Each driven wheel of our towing robot turns on a fixed stub axle, 400 a year. Take the motor side of the carrier's wall as zero and measure outward along the axis.

The wall is 14 thick, with a 32 mm bore and four M6 threads on a 52 mm circle, at 45 degrees. On its motor side stands a gearbox of 80 mm diameter, its axis 84 away. A gear with a 46 mm bore turns round the axle from 16 to 34. The hub runs on two 6205 bearings (25 bore, 15 wide, inner ring 33.6 outside). The first starts at 31.2 and the second ends at 84, with a spacer between their inner rings. Both inner rings must be clamped.

In the worst case the floor pushes up with 1130 N and sideways with 680 N, at 75 out and 100 below the axis.

The weakest section is where the axle steps down to the bearings' 25 mm. There the floor's forces make 1130 x 44 + 680 x 100 = 118 N m, or 77 MPa. 42CrMo4 leaves a wide margin for knocks. The axle is turned, with spigot and bearing seat in one chucking so that they share an axis.

A flange 68 mm across and 8 mm thick lies on the motor side and clears the gearbox by 10 mm. Four M6 screws pass it into the wall. The 32 mm spigot centres the axle in the bore and runs on to 31.2, where its end is the shoulder for the first inner ring.

The seat is 24.99 mm, a sliding fit, since the inner rings stand still and are clamped. It ends at 83.5, half a millimetre inside the second ring, so a washer on the M6 end thread presses on the ring and not on the axle. A 1.5 mm chamfer leads it into the bearings.

The part in CadQuery (millimetres):

```python
"""Axle."""

import cadquery as cq

PITCH = {3: 0.5, 4: 0.7, 5: 0.8, 6: 1, 8: 1.25, 10: 1.5, 12: 1.75}
CORE = {3: 2.5, 4: 3.3, 5: 4.2, 6: 5, 8: 6.8, 10: 8.5, 12: 10.2}
CLEAR = {3: 3.4, 4: 4.5, 5: 5.5, 6: 6.6, 8: 9, 10: 11, 12: 13.5}
LEAD_IN = 0.5

GEAR_Z = 16
GEAR_T = 18
GEAR_RECESS = 3
WHEEL_BEARING = (25, 52, 15, 33.6)  # 6205: bore, outside, width, inner ring
AXLE_FLANGE, AXLE_FLANGE_T, AXLE_SPIGOT, AXLE_PCD, END_TAP = 68, 8, 32, 52, 14
HUB_Z = GEAR_Z + GEAR_T - GEAR_RECESS
HUB_L = 53
END_FLOAT = 0.2  # between wheel gear and inner bearing, so that the gear's screws can't strain the bearings
AXLE_LEAD_IN = 1.5


def tapped(body, size, depth):
    """Blind threads, drilled three pitches deeper."""
    body = body.faces(">Z").workplane().hole(size, depth)
    return body.faces(">Z").workplane().hole(CORE[size], depth + 3 * PITCH[size])


spigot, seat, shoulder, end = AXLE_SPIGOT - 0.03, WHEEL_BEARING[0] - 0.01, HUB_Z + END_FLOAT, HUB_Z + HUB_L - 0.5

axle = (
    cq.Workplane("XY")
    .circle(AXLE_FLANGE / 2)
    .extrude(-AXLE_FLANGE_T)
    .faces("<Z")
    .edges()
    .chamfer(LEAD_IN)
    .faces(">Z")
    .workplane()
    .circle(spigot / 2)
    .extrude(shoulder)
    .faces(">Z")
    .edges()
    .chamfer(LEAD_IN)
    .faces(">Z")
    .workplane()
    .circle(seat / 2)
    .extrude(end - shoulder)  # g6: the inner rings stand still, and are clamped
    .faces(">Z")
    .edges()
    .chamfer(AXLE_LEAD_IN)
)
axle = tapped(axle, 6, END_TAP)
axle = axle.faces("<Z").workplane().polarArray(AXLE_PCD / 2, 45, 360, 4).hole(CLEAR[6])

result = axle
```
